A flat cover closes the underside of a robot's foot, where cleaning water can creep in along the bench. This part seals the joint between them.

- Foot: a flat-bottomed round recess, 124 mm across and 4.5 mm deep, round a central opening of 107.6 mm.
- Cover: an aluminium disc, 123 mm across and 3 mm thick, which must end at least 0.5 mm inside the foot's sole.
- Four M3 screws on a 114 mm circle, at 20°, 110°, 200° and 290°, pull the cover up; there is no other stop.
- Sealing to IP54, against dust, splashes, fruit juice and traces of grease.
- The cover comes off for service and goes back on the same seal.
- 2,000 a year.

Recess and opening leave a flat ring 8 mm wide, with the screws near its middle. A flat gasket suits that; an O-ring would need a groove inside or outside the screws, and there is hardly room for one.

I cut it from closed-cell neoprene foam sheet, 1.5 mm thick, on a steel-rule die. The foam bears water and traces of grease, and the die is cheap. Solid NBR sheet of 1 mm would have to be squeezed by a fifth, to 0.8 mm, and the screws can't squeeze it that far. Solid rubber so thin and wide has no room to bulge: at 60 Shore A it asks about 14 MPa, which on 2,560 mm² is 36 kN, or 9 kN a screw, and even a class 10.9 M3 yields below 5 kN. The cover would bow between the screws, which stand 81 mm apart, and could let water in there.

Foam gives way into its own cells instead. Its sheet varies by some 0.3 mm, so the screws are set by depth and not by turns: each goes in until a depth gauge beside it reads 0.6 mm from the sole to the cover's face, and thread lock holds it there. That squeezes the foam to 4.5 − 3 − 0.6 = 0.9 mm, at first and after each service. A sheet of 1.2 mm is then still squeezed by a quarter. One of 1.8 mm is squeezed by half and asks about 0.2 MPa, which is 510 N, or 130 N a screw, and bows the cover by only some 0.1 mm. So the joint stays closed all round, as IP54 asks.

The ring runs from 106 to 122 mm. It stays 1 mm clear of the recess wall, so it can spread, and laps 0.8 mm over the edge of the opening. Four 3.4 mm holes pass the screws and hold the ring in place while the cover goes on.

CAD program (CadQuery, mm):

```python
"""Foot gasket."""

import cadquery as cq

CLEARANCE = {3: 3.4, 4: 4.5, 6: 6.6, 8: 9, 10: 11}
FOOT_BORE_R = 54
FOOT_COVER_R = 61.5
FOOT_COVER_CIRCLE_R = 57
FLAT_SEAL = 1.5  # closed-cell neoprene foam, squeezed to 0.9

gasket = (
    cq.Workplane("XY")
    .circle(FOOT_COVER_R - 0.5)
    .circle(FOOT_BORE_R - 1)
    .polarArray(FOOT_COVER_CIRCLE_R, 20, 360, 4)
    .circle(CLEARANCE[3] / 2)
    .extrude(FLAT_SEAL)
)

result = gasket
```
